Each side of a drone's landing gear has one leg standing on one skid. This joint connects them.

- Leg and skid are both aluminium tubes of 16 mm outside diameter, and they meet at a right angle.
- The skid runs through. The leg's end stops 9.5 mm from the skid's axis.
- The skid's axis is 14 mm above the ground, and the leg leans 17.5° from upright, across the skid.
- The skid's feet stand 151 mm ahead of the leg and 75 mm behind it.
- A 3 g landing puts 262 N up through the two feet.
- Both tubes must go together in one angular position only. Each can have a 3.1 mm hole in its wall.
- A bent leg must be replaceable; the skid can stay in the joint for good.
- Grass, grit and drizzle. 200 a year.

The front foot takes a third of the landing load, about 87 N. At 151 mm that puts 13 N m into the joint, so the skid needs a long seat. It gets a 40 mm through-bore and is bonded in.

The leg must come out again, so it is clamped. A 1 mm slit runs down the front side of its socket, and one M3 screw ahead of the leg closes it. The screw sits 11.5 mm from the leg's axis, which leaves about 1.7 mm of metal beside its bore.

A 1 mm cross cut frees the jaws from the skid's seat. Its lower face is 10.2 mm above the skid's axis, and it runs from the block's front face to 5 mm behind the leg's axis. With only a slit down into that seat, the bonded skid would prop the jaws apart 6 mm below the screw, and most of the screw's force would go into bending the joint, not into closing the 0.1 mm between leg and bore.

To close that 0.1 mm, each jaw comes in about 0.13 mm at the screw. Reckoned as a beam held where the cut ends, it gives 0.8 mm per 1,000 N, so about 160 N is enough. The screw gives about 1,300 N at 0.8 N m, and the rest grips the leg. If the cut ended 2 mm short of the leg's axis, the stiffer jaws would take about 1,100 N.

The slit's saw leaves a groove along the top of the skid's front collar, but stops about 0.5 mm above the skid's bore.

One M3 key screw enters each tube's hole and fixes its angle.

The body is 21 mm wide and rounded under the skid, so it stays 3.5 mm off the ground. Round 20 mm collars carry the bores past the block. It is milled from 6061-T6 in four set-ups, with the cross cut after both bores and the slit last, so that the block is still stiff when it is bored.

The part in CadQuery (millimetres):

```python
"""Skid tee."""

import cadquery as cq

M3_CLEAR = 3.4
LEAD_IN = 0.4
SLIT = 1
LEG_SEAT = 16.1
LEG_END = 9.5
TEE_W, TEE_L, TEE_H, TEE_STUB_D, TEE_STUB_L, TEE_TOP, TEE_PINCH = 21, 30, 19, 20, 40, 32, (11.5, 14)
TEE_CUT = (5, 10.2)  # a cross cut frees the leg's jaws from the skid's seat: where it ends behind the leg's axis, and its lower face
TEE_SAW = (50, -19, 33.6)  # slitting saw: diameter and where its centre stops; the front is at -y

TEE_KEYS = (0, TEE_PINCH[1])


def make_skid_tee():
    """The pinch screw clamps the leg; the skid is bonded in. A key screw places each tube."""
    pinch, (cut_y, cut_z), (saw, saw_y, saw_z) = (-TEE_PINCH[0], TEE_PINCH[1]), TEE_CUT, TEE_SAW
    along = cq.Workplane("XZ")
    top = cq.Workplane("XY", origin=(0, 0, TEE_TOP))
    side = cq.Workplane("YZ", origin=(TEE_W / 2, 0, 0))

    body = (
        cq.Workplane("XZ")
        .moveTo(-TEE_W / 2, 0)
        .lineTo(-TEE_W / 2, TEE_H)
        .lineTo(TEE_W / 2, TEE_H)
        .lineTo(TEE_W / 2, 0)
        .threePointArc((0, -TEE_W / 2), (-TEE_W / 2, 0))
        .close()
        .extrude(TEE_L / 2, both=True)
        .copyWorkplane(along)
        .circle(TEE_STUB_D / 2)
        .extrude(TEE_STUB_L / 2, both=True)
        .copyWorkplane(top)
        .circle(TEE_STUB_D / 2)
        .extrude(TEE_H - TEE_TOP)
        .copyWorkplane(along)
        .circle(LEG_SEAT / 2)
        .extrude(TEE_STUB_L / 2, combine="cut", both=True)
        .copyWorkplane(top)
        .circle(LEG_SEAT / 2)
        .cutBlind(LEG_END - TEE_TOP)
        .faces(">Z or >Y or <Y")
        .edges(cq.selectors.RadiusNthSelector(0))
        .chamfer(LEAD_IN)
    )

    cross_cut = (
        cq.Workplane("XY")
        .box(2 * TEE_W, TEE_L + cut_y, SLIT, centered=(True, False, False))
        .translate((0, -TEE_L, cut_z))
    )
    slit = cq.Workplane("YZ").center(saw_y, saw_z).circle(saw / 2).extrude(SLIT / 2, both=True)

    return (
        body.cut(cross_cut)
        .cut(slit)
        .copyWorkplane(side)
        .pushPoints([pinch])
        .circle(3 / 2)
        .cutBlind(-TEE_W)
        .copyWorkplane(side)
        .pushPoints([pinch])
        .circle(M3_CLEAR / 2)
        .cutBlind(-TEE_W / 2)
        .copyWorkplane(side)
        .pushPoints([(0, z) for z in TEE_KEYS])
        .circle(3 / 2)
        .cutBlind(-4)
    )


result = make_skid_tee()
```
